Two belt-driven joints of a robot each need a carrier for a 100 W motor that can slide 3 mm either way to tension the belt and then be clamped; that makes 600 a year. The motor has a Ø30 pilot, 2.5 mm high, and two M4 clearance holes opposite each other on a Ø46 circle, at 45° to the slide. Measured from the motor's axis at mid-stroke, the casting has four M4 threads: 15 mm towards the driven pulley and 2 mm behind the axis, each 28.5 mm to either side. A tightener pushes on a line 24 mm ahead of the axis, in one joint at the centre and in the other about 30.5 mm to the side. Peak belt pull is 43 N, 17 mm from the motor's face.

A flat plate is enough, because the motor's own flange stiffens the middle. I laser cut it from 4 mm steel, 45 × 70 mm, and tap two M4 threads for the motor. Aluminium of this thickness would give those threads less strength.

A Ø30.2 hole locates the pilot, and 4 mm of plate covers its 2.5 mm height. Four slots, 4.5 mm wide and 10.5 mm long, give the 3 mm each way. They also keep the plate square when it is pushed off centre. Clamped at 2.5 kN per screw, the plate resists 4 × 2,500 × 0.15 = 1,500 N, far over the belt's pull.

The front edge is straight and lies 24 mm ahead of the axis, so either tightener can bear on it. It stays flat to 31 mm from the centre, where 4 mm corner rounds begin. The rear corners are cut off by 10 mm. Zinc plating follows tapping.

The model, in build123d:

```python
"""Small motor plate."""

import math
from dataclasses import dataclass
from functools import cache
from build123d import *

PITCH = {2: 0.4, 3: 0.5, 4: 0.7, 5: 0.8, 6: 1, 8: 1.25}
CLEARANCE = {2: 2.4, 3: 3.4, 4: 4.5, 5: 5.5, 6: 6.6, 8: 9}


@dataclass(frozen=True)
class Servo:
    """An AC servo motor with brake and encoder. Its flange's face is z = 0 and its shaft looks up."""
    frame: float; length: float; brake: float; encoder: float; flange: float; pilot: float; pilot_h: float
    pcd: float; screws: int; screw: int; shaft: float; shaft_l: float; plugs_at: float; plug: float

    @property
    def holes(self):
        return ring(self.pcd, self.screws, 45)


SERVO_100 = Servo(40, 95, 27, 20, 6, 30, 2.5, 46, 2, 4, 8, 25, 75, 6)


@dataclass(frozen=True)
class Plate:
    """A motor plate, with x toward the joint. It slides on four slots to tighten the belt."""
    servo: Servo; thick: float; back: float; front: float; half: float; corner: float; along: tuple; across: float; screw: int; boss: float

    @property
    def slots(self):
        return [(x, side * self.across) for x in self.along for side in (-1, 1)]


SMALL_PLATE = Plate(SERVO_100, 4, 21, 24, 35, 10, (15, -2), 28.5, 4, 5.5)
SLIDE = 3  # each way


def polar(radius, angle):
    return radius * math.cos(math.radians(angle)), radius * math.sin(math.radians(angle))


def ring(pcd, count, start=None):
    """A bolt circle; it straddles the x axis unless a start angle is given."""
    return [polar(pcd / 2, (180 / count if start is None else start) + 360 * k / count) for k in range(count)]


def level(z, way=1):
    return Plane((0, 0, z), x_dir=(1, 0, 0), z_dir=(0, 0, way))


@dataclass
class Holes:
    """Like holes below a plane. kind: drill, tap (depth is the thread's), ream, bore (a fit), flat (a flat floor) or notch (in an edge).
    above: how far the cut reaches over the plane. cored: the diameter that is open before the cut."""
    kind: str; plane: Plane; points: list; d: float; depth: float; above: float = 0; lead: float = 0; cored: float = 0

    @property
    def drill_d(self):
        return {"tap": self.d - PITCH.get(self.d, 0), "ream": self.d - 0.2}.get(self.kind, self.d)

    @property
    def drill_depth(self):
        return self.depth + {"tap": 2 * PITCH.get(self.d, 0), "ream": 1}.get(self.kind, 0)

    def places(self, lift=0):
        return [self.plane.location * Pos(x, y, lift) for x, y in self.points]

    def cutters(self):
        r, core, top = self.d / 2, self.drill_d / 2, self.above
        outline = [(0, top), *([(r + self.lead, top), (r, top - self.lead)] if self.lead else [(r, top)]), (r, -self.depth)]
        if self.kind in ("tap", "ream"):
            outline += [(core, -self.depth), (core, -self.drill_depth)]
        point = 0 if self.kind in ("bore", "flat", "notch") else core * math.tan(math.radians(31))
        tool = spun([*outline, (0, -self.drill_depth - point)])
        return [place * tool for place in self.places()]


def drill(holes):
    """Cuts a table of holes out of the part that is being built."""
    for group in holes.values():
        add(group.cutters(), mode=Mode.SUBTRACT)


def spun(outline, plane=Plane.XY, rounds=()):
    """A body of revolution about a plane's normal, from (radius, height) corners; rounds: (corner's number, radius)."""
    with BuildPart() as body:
        with BuildSketch(Plane.XZ) as half:
            with BuildLine():
                Polyline(*outline, close=True)
            make_face()
            for corner, radius in rounds:
                fillet(half.vertices().sort_by_distance((*outline[corner], 0))[0], radius)
        revolve(axis=Axis.Z)
    return body.part if plane is Plane.XY else plane * body.part


def plate_blank(plate):
    servo = plate.servo
    with BuildSketch() as blank:
        with Locations(((plate.front - plate.back) / 2, 0)):
            Rectangle(plate.front + plate.back, 2 * plate.half)
        chamfer(blank.vertices().group_by(Axis.X)[0], plate.corner)
        fillet(blank.vertices(), 4)
        Circle(servo.pilot / 2 + 0.1, mode=Mode.SUBTRACT)
        with Locations(*plate.slots):
            SlotCenterToCenter(2 * SLIDE, CLEARANCE[plate.screw], mode=Mode.SUBTRACT)
    return blank.sketch


def plate_holes(plate):
    return {"motor screws": Holes("tap", level(plate.thick), plate.servo.holes, plate.servo.screw, plate.thick + 2)}


def flat(blank, thick, holes={}):
    with BuildPart() as sheet:
        extrude(blank, thick, dir=(0, 0, 1))
        drill(holes)
    return sheet.part


@cache
def make_small_motor_plate():
    return flat(plate_blank(SMALL_PLATE), SMALL_PLATE.thick, plate_holes(SMALL_PLATE))


result = make_small_motor_plate()
```
